On the left side of a sewer robot's hull, this part carries a headlamp and fends the hull off the pipe, where it may take a 150 N push; the hull's 0.5 bar reaches the lamp through its lead hole. Measured outward from the hull's side (x), astern from the part's middle (y) and up from the hull's rim (z), the 3 mm dowels sit at y = ±122, z = -26.5, M4 screws come from inside at y = ±116, z = -17 and -36, leaning 20 degrees with their heads up, and the 5 mm lead hole is at y = -111, z = -26.5. The lamp is 27 mm across and 12 long, behind a 32 × 3 mm glass and a 46 mm cover with three M2.5 screws on a 39 mm circle; a turning screw sweeps an 81 mm radius about x = 65, z = -140, and the yearly need is 100.

I need metal only where the screws and the lamp are, so the wing is two pods, each 31 mm long, joined by a 4 mm top plate and a 3 mm web. It is milled from 6061. The plate's edge is scalloped and the web arched to save weight, and the pockets' 6.5 mm corners suit a 12 mm cutter.

The front pod is bored in steps from ahead for cover, glass, O-ring and lamp, with a 20 mm space behind where the leads bend. The rear pod is hollowed from below behind its threads, with 2 mm end walls.

Each pod has one round O-ring groove, 28 mm inside, on its hull face. It encloses screws and dowel, and in front the lead hole too, so none needs its own seal. An upward 150 N at the outer edge, 54 mm out, puts under 200 N on the lower screw of a pod. The M4 threads are 11.5 mm deep.

The model, in build123d:

```python
"""Left wing. Two pods joined by a scalloped plate and an arched web; the front pod holds a lamp."""

import math
from build123d import *

SIDES = (1, -1)  # left, right


def cos(degrees):
    return math.cos(math.radians(degrees))


def tan(degrees):
    return math.tan(math.radians(degrees))


def ring_of(radius, count, z=0, first=0):
    return [Rot(0, 0, first + 360 * k / count) * Pos(radius, 0, z) for k in range(count)]


def facing(origin, normal, x_dir=None):
    """A place whose z points out of the work, against the screw or tool that comes in."""
    return Plane(origin=origin, x_dir=x_dir, z_dir=normal).location


def sunk(places, depth):
    return [place * Pos(0, 0, -depth) for place in places]


def on(frames, places):
    return [frame * place for frame in frames for place in places]


PITCH = {2: 0.4, 2.5: 0.45, 3: 0.5, 4: 0.7, 5: 0.8, 6: 1, 8: 1.25, 10: 1.5, 12: 1, 16: 1.5, 17: 1, 20: 1, 24: 1.5}
DRILL_POINT = 0.3  # 118 degrees: length of the point over the diameter
GROOVE_W = 2.7
GROOVE_DEPTH = 1.55
PLAY = 0.1  # of spigots and pockets, a side
PIN_GRIP = 0.02
BEZEL_T = 3.5
GLASS_T = 3
PORT_CORD = 1.5
PORT_SQUEEZED = 1.15
GLASS_Z = BEZEL_T + GLASS_T
GLASS_SEAT = GLASS_Z + 0.2  # the O-ring holds the glass against the bezel and off the metal
WING_L = 272
WING_W = 54
WING_H = 53
WING_FLAT = 29
WING_DROP = 9
POD_L, WING_T, WEB_T, POD_FILLET = 31, 4, 3, 6.5
SCALLOP_X, SCALLOP_R, SCALLOP_ANGLE = 7, 85, 34
ARCH_HALF, ARCH_Z = 95, -13
POD_PORT = facing((WING_FLAT, -WING_L / 2, -WING_H / 2), (0, -1, 0), (1, 0, 0))
POD_R, POD_SCREWS, POD_GLASS_D, POD_LED_D, POD_LED_L = 23, ring_of(19.5, 3, first=90), 32, 27, 12
WING_SEATS = [facing((0, end * (WING_L / 2 - 20), -WING_H / 2), (-1, 0, 0), (0, 0, 1)) for end in (-1, 1)]
WING_SEAL_D, LAMP_WAY_D, LAMP_WAY_Y = 28, 5, -111
WING_SCREW_LEAN = 20
WING_THREAD = 11.5
WING_SCREWS = [Pos(end * 9.5, 0) * Rot(0, WING_SCREW_LEAN, 0) for end in SIDES]
WING_PIN_D, WING_PIN_L, WING_PIN_OUT, WING_PIN_YS = 3, 8, 3, (-122, 122)
POD_ROOM_D = 20  # behind the lamp, for its leads to bend in
POD_WALL, POD_POCKET_X, POD_POCKETS = 2, 15.5, ((52, -10.5), (36, -5))  # lighten the rear pod under its sloping top: outer edge, ceiling


def outline(*corners):
    """A polygon in XY. A corner's third number is its radius."""
    with BuildSketch() as flat:
        Polygon(*[corner[:2] for corner in corners], align=None)
        for corner in corners:
            if len(corner) > 2:
                fillet(flat.vertices().sort_by_distance((*corner[:2], 0))[0], corner[2])
    return flat.sketch


def rounded(width, length, radius, grow=0):
    with BuildSketch() as flat:
        RectangleRounded(width + 2 * grow, length + 2 * grow, radius + grow)
    return flat.sketch


def band(inside, width):
    """A closed strip round a sketch."""
    with BuildSketch() as flat:
        add(inside)
        offset(amount=width)
        add(inside, mode=Mode.SUBTRACT)
    return flat.sketch


def disc(diameter):
    with BuildSketch() as flat:
        Circle(diameter / 2)
    return flat.sketch


def drilled_depth(size, thread):
    return thread + 2 * PITCH[size]


class Bore(BasePartObject):
    """A stepped hole down from z = 0 through corners (diameter, depth). It also clears what stands up to `above`."""

    def __init__(self, *steps, above=0):
        points = [(0, 0, above), (steps[0][0] / 2, 0, above), *[(d / 2, 0, -depth) for d, depth in steps], (0, 0, -steps[-1][1])]
        section = Face(Wire.make_polygon(list(dict.fromkeys(points))))
        super().__init__(part=Solid.revolve(section, 360, Axis.Z), mode=Mode.SUBTRACT)


class Drilled(Bore):
    """A blind hole with the drill's point."""

    def __init__(self, diameter, depth, above=0):
        super().__init__((diameter, depth), (0, depth + DRILL_POINT * diameter), above=above)


class Tapped(Bore):
    """A blind thread with its drilled end."""

    def __init__(self, size, thread, above=0):
        core, depth = size - PITCH[size], drilled_depth(size, thread)
        super().__init__((size, thread), (core, thread), (core, depth), (0, depth + DRILL_POINT * core), above=above)


def wing_pins(side):
    return [facing((0, y, -WING_H / 2), (-side, 0, 0)) for y in WING_PIN_YS]


class WindowSeat(Bore):
    """Under a bezel: the glass, the O-ring below it, and the bore for what looks through it."""

    def __init__(self, glass_d, bore_d, depth):
        seal, floor = bore_d + 2 * PORT_CORD + 0.8, GLASS_Z + PORT_SQUEEZED
        super().__init__((glass_d + 0.2, GLASS_SEAT), (seal, GLASS_SEAT), (seal, floor), (bore_d, floor), (bore_d, depth))


def scallop():
    run = WING_W + 5 - SCALLOP_X
    apex = SCALLOP_X - SCALLOP_R * (1 / cos(SCALLOP_ANGLE) - 1)
    half = (run + SCALLOP_X - apex) / tan(SCALLOP_ANGLE)
    return outline((apex, 0, SCALLOP_R), (WING_W + 5, -half), (WING_W + 5, half))


gap, drop = WING_L - 2 * POD_L, WING_DROP / (WING_W - WING_FLAT)
with BuildPart() as wing:
    profile = outline((0, 0), (0, -WING_H), (WING_FLAT, -WING_H), (WING_W, WING_DROP - WING_H), (WING_W, -WING_DROP), (WING_FLAT, 0))
    extrude(Plane.XZ * profile, amount=WING_L / 2, both=True)
    chamfer((wing.edges().group_by(Axis.Y)[0] + wing.edges().group_by(Axis.Y)[-1]).filter_by(lambda e: e.center().X > 1), 0.8)
    under_slope = facing((WING_FLAT, 0, -WING_T), (-drop, 0, -1), (0, 1, 0))
    extrude(Pos(WEB_T + WING_W, 0, -WING_T - WING_DROP) * rounded(2 * WING_W, gap, POD_FILLET), amount=-WING_H, mode=Mode.SUBTRACT)
    extrude(Pos((WEB_T + WING_FLAT) / 2, 0, -WING_T) * rounded(WING_FLAT - WEB_T, gap, POD_FILLET), amount=-WING_H, mode=Mode.SUBTRACT)
    extrude(under_slope * Pos(0, WING_W / 2) * rounded(gap, WING_W, POD_FILLET), amount=2 * WING_DROP, mode=Mode.SUBTRACT)
    extrude(scallop(), amount=-WING_H, mode=Mode.SUBTRACT)
    with BuildSketch(Plane.YZ):
        with BuildLine():
            arch = ThreePointArc((-ARCH_HALF, -WING_H), (0, ARCH_Z), (ARCH_HALF, -WING_H))
            Line(arch @ 1, arch @ 0)
        make_face()
    extrude(amount=WEB_T + 1, mode=Mode.SUBTRACT)
    for edge, ceiling in POD_POCKETS:
        pocket = rounded(edge - POD_POCKET_X, POD_L - 2 * POD_WALL, POD_FILLET)
        extrude(Pos((POD_POCKET_X + edge) / 2, (WING_L - POD_L) / 2, ceiling) * pocket, amount=-WING_H, mode=Mode.SUBTRACT)
    with Locations(POD_PORT):
        Bore((2 * (POD_R + PLAY), BEZEL_T))
        WindowSeat(POD_GLASS_D, POD_LED_D, GLASS_SEAT + POD_LED_L)
        Bore((POD_ROOM_D, WING_L / 2 + LAMP_WAY_Y + 3))
    with Locations(*on([POD_PORT], sunk(POD_SCREWS, BEZEL_T))):
        Tapped(2.5, 6)
    with Locations(facing((0, LAMP_WAY_Y, -WING_H / 2), (-1, 0, 0))):
        Bore((LAMP_WAY_D, WING_FLAT))
    with Locations(*on(WING_SEATS, WING_SCREWS)):
        Tapped(4, WING_THREAD, above=1)
    with Locations(*wing_pins(1)):
        Drilled(WING_PIN_D - PIN_GRIP, WING_PIN_L - WING_PIN_OUT + 1)
    for seat in WING_SEATS:
        extrude(seat * band(disc(WING_SEAL_D), GROOVE_W), amount=-GROOVE_DEPTH, mode=Mode.SUBTRACT)

result = wing.part
```
